Under the end of an aeroplane's tail boom, 92 mm across, one carrier (six a year) holds a servo, a circuit board and their cover; distances run ahead of the tail's pitch axis and below the boom's. Four M4 rivet nuts, with flanges 9 × 0.8, sit in the boom at 175 and 290 ahead, 28° each side of its lowest line; the servo's output is 190 ahead and 100 below, its ears lie against a plane 0.4 mm right of the boom's middle, and its case is 66 × 30, centred 173.5 ahead, with screws on 75 × 17.8; the board (holes 82 × 28) is centred 266 ahead and 70 below, and the cover, 81.6 wide inside, is screwed from both sides at 120 and 320 ahead, 55 below. The servo's rod pulls fore and aft with up to 630 N, at most 155 below and 22 right of the boom's middle, from 20 down to -70 °C.

The rod's pull runs fore and aft, so one upright web lies in that direction. It is 7 mm thick, with a window for the servo's case and pilot holes for its ears. The board stands on four 4 mm pads on the same web, over a second window.

A curved strip, 60 wide and 4.3 thick, fits under the boom. The pull makes at most 630 × (155 - 46) = 69 N m, or about 600 N on each pair of screws 115 mm apart. Pads of 13 mm give the screws flat seats there, with recesses for the rivet nuts' flanges. The rod runs 22 mm right of the boom's middle, so its pull also twists the carrier with 630 × 22 = 14 N m, or about 120 N sideways on each pair.

The stretch between the web and the pads sets the strip's thickness. Each screw's 300 N bends it across a free 16 mm, with 300 × 16 / 2 = 2.4 N m on some 30 mm of its length. In a strip of 2.4 mm that would be about 83 MPa, where PA12 bears about 48. At 4.3 mm, just short of the pads' faces, it is 26 MPa.

Nylon shrinks about 1 mm over the 115 mm between the pairs in the cold, and the boom hardly at all. The holes beside the servo are therefore round, and the front pair are slots with 3 mm of travel.

Cross bars 8 mm thick reach both sides of the cover. PA12 powder printing makes all this in one piece.

CAD program (CadQuery, mm):

```python
"""Servo saddle. Screwed under the boom's sleeve; it carries the pitch servo, the tail board and the jacket. Round holes hold it at the servo, and slots let its front shrink. x runs aft from the tail's pitch axis, y right and z up from the boom's axis, so distances ahead and below are negative."""

import math
import cadquery as cq

SIDES = (-1, 1)  # left, right
BOND = 0.1  # play between the strip and the boom
CLEAR = {3: 3.4, 4: 4.5, 5: 5.5, 6: 6.6}  # clearance holes
PILOT = 2.3  # for a 2.9 tapping screw
SLEEVE = (92, 90.2, 650)
YOKE_W = 50
PITCH_HORN = 155
PUSHROD = 190
PITCH_ARM = 55
JACKET_W = 84
JACKET_WALL = 1.2
JACKET_SCREWS, JACKET_BOSS = ((-320, -55), (-120, -55)), 8
SERVO_SEAT = 7
SERVO_NOTCH = (5, 4.4)
CRADLE_SCREWS, CRADLE_ANGLE, CRADLE_PAD = ((-175, 0), (-290, 3)), 28, (13, 4.5)  # the servo saddle's: x and slot; degrees each way from below; pad and its height
RIVET_NUT = (6, 9, 0.8, 10, 7.6)  # M4: shank, flange, its thickness, length, bulge
ROD_END_B = 6
TAIL_BOARD = (90, 36)
TAIL_HOLES_AT = (82, 28)
TAIL_BOARD_AT = (-266, -70)

# Large 30 mm servo: z = 0 is the underside of its ears, and the output's axis is z.
SERVO_CASE = (66, 30, 12, 36)  # length, width, above and below the ears' underside
SERVO_EARS = (83, 3)  # length, thickness
SERVO_HOLES = (75, 17.8)
SERVO_MID = -16.5  # middle of the case, from the output
SERVO_ARM_TOP = SERVO_CASE[2] + 6.6
PITCH_SERVO = (-PUSHROD, YOKE_W / 2 - ROD_END_B - SERVO_ARM_TOP, PITCH_ARM - PITCH_HORN)


def grid(dx, dy):
    return [(i * dx / 2, j * dy / 2) for i in SIDES for j in SIDES]


def servo_opening(depth):
    """In the servo's frame: the window for its case, a notch that lets its lead pass, and the pilots for its screws."""
    return (
        cq.Workplane(PITCH_SERVO_FRAME)
        .moveTo(SERVO_MID, 0)
        .rect(SERVO_CASE[0] + 0.6, SERVO_CASE[1] + 0.6)
        .extrude(-depth)
        .moveTo(SERVO_MID + SERVO_CASE[0] / 2, 0)
        .slot2D(2 * SERVO_NOTCH[0], SERVO_NOTCH[1])
        .extrude(-depth)
        .pushPoints([(SERVO_MID + x, y) for x, y in grid(*SERVO_HOLES)])
        .circle(PILOT / 2)
        .extrude(-depth)
    )


PITCH_SERVO_FRAME = cq.Plane(origin=PITCH_SERVO, xDir=(-1, 0, 0), normal=(0, 1, 0))
TAIL_BOARD_ORIGIN = (TAIL_BOARD_AT[0], PITCH_SERVO[1] - SERVO_SEAT - 4, TAIL_BOARD_AT[1])


def cradle_places(height):
    """Under the boom's sleeve, with z pointing outward and x along the boom; each with its slot's travel."""
    places = []
    for x, slot in CRADLE_SCREWS:
        for side in SIDES:
            angle = math.radians(side * CRADLE_ANGLE)
            out = cq.Vector(0, math.sin(angle), -math.cos(angle))
            origin = cq.Vector(x, 0, 0) + out * (SLEEVE[0] / 2 + height)
            places.append((cq.Plane(origin=origin, xDir=(1, 0, 0), normal=out), slot))
    return places


def cradle_tools(d, height):
    """Discs and slots at the cradle's screws, from the given height into the sleeve's space."""
    tools = cq.Workplane("XY")
    for place, slot in cradle_places(height):
        sketch = cq.Workplane(place)
        sketch = sketch.slot2D(d + slot, d) if slot else sketch.circle(d / 2)
        tools = tools.add(sketch.extrude(-height - 1))
    return tools.combine()


SADDLE_LOW = PITCH_SERVO[2] - SERVO_CASE[1] / 2 - 9  # the lower edge of its web, under the servo

(x0, _), (x1, _) = JACKET_SCREWS
board_low = TAIL_BOARD_AT[1] - TAIL_BOARD[1] / 2 - 2
servo_front = PITCH_SERVO[0] - SERVO_MID - SERVO_EARS[0] / 2 - 4
length = x1 - x0 + 16

saddle = (
    cq.Workplane("YZ", origin=(x0 - 8, 0, 0))
    .circle(SLEEVE[0] / 2 + CRADLE_PAD[1] - 0.1)  # thick enough to bear the bending between web and pads, and just short of the pads' flat seats
    .extrude(length)
    .intersect(
        cq.Workplane("YZ", origin=(x0 - 8, 0, 0))
        .moveTo(0, -(SLEEVE[0] + 10) / 2)
        .rect(60, SLEEVE[0] + 10)
        .extrude(length)
    )
)

web = (
    cq.Workplane("XZ", origin=(0, PITCH_SERVO[1], 0))
    .polyline([
        (x0 - 8, -SLEEVE[0] / 2),
        (x0 - 8, board_low),
        (servo_front - 20, board_low),
        (servo_front, SADDLE_LOW),
        (x1 + 8, SADDLE_LOW),
        (x1 + 8, -SLEEVE[0] / 2),
    ])
    .close()
    .extrude(SERVO_SEAT)
)
jacket_bosses = (
    cq.Workplane("XZ")
    .pushPoints(JACKET_SCREWS)
    .circle(JACKET_BOSS / 2)
    .extrude(JACKET_W / 2 - JACKET_WALL, both=True)
)
saddle = saddle.union(web).union(jacket_bosses)

# tail board: window, bosses and pilots
tail_board = cq.Workplane("XZ", origin=TAIL_BOARD_ORIGIN)
tail_window = (
    tail_board.rect(TAIL_HOLES_AT[0] - 12, TAIL_HOLES_AT[1] - 4)
    .extrude(-4 - SERVO_SEAT)
    .edges("|Y")
    .fillet(4)
)
tail_bosses = tail_board.pushPoints(grid(*TAIL_HOLES_AT)).circle(3.2).extrude(-4)
tail_pilots = tail_board.pushPoints(grid(*TAIL_HOLES_AT)).circle(PILOT / 2).extrude(-12)
saddle = saddle.cut(tail_window).union(tail_bosses).cut(tail_pilots)

# jacket screws, from both sides
for side in SIDES:
    saddle = saddle.cut(
        cq.Workplane("XZ", origin=(0, side * (JACKET_W / 2 - JACKET_WALL), 0))
        .pushPoints(JACKET_SCREWS)
        .circle(PILOT / 2)
        .extrude(10, both=True)
    )

saddle = saddle.cut(servo_opening(SERVO_SEAT))

# cradle: pads, recesses for the rivet nuts' flanges, and screw holes
saddle = (
    saddle.union(cradle_tools(CRADLE_PAD[0], CRADLE_PAD[1]))
    .cut(cradle_tools(RIVET_NUT[1] + 1, RIVET_NUT[2]))
    .cut(cradle_tools(CLEAR[4], CRADLE_PAD[1]))
)

boom = (
    cq.Workplane("XY")
    .cylinder(2 * SLEEVE[2], SLEEVE[0] / 2 + BOND)
    .rotate((0, 0, 0), (0, 1, 0), 90)
)
result = saddle.cut(boom)
```
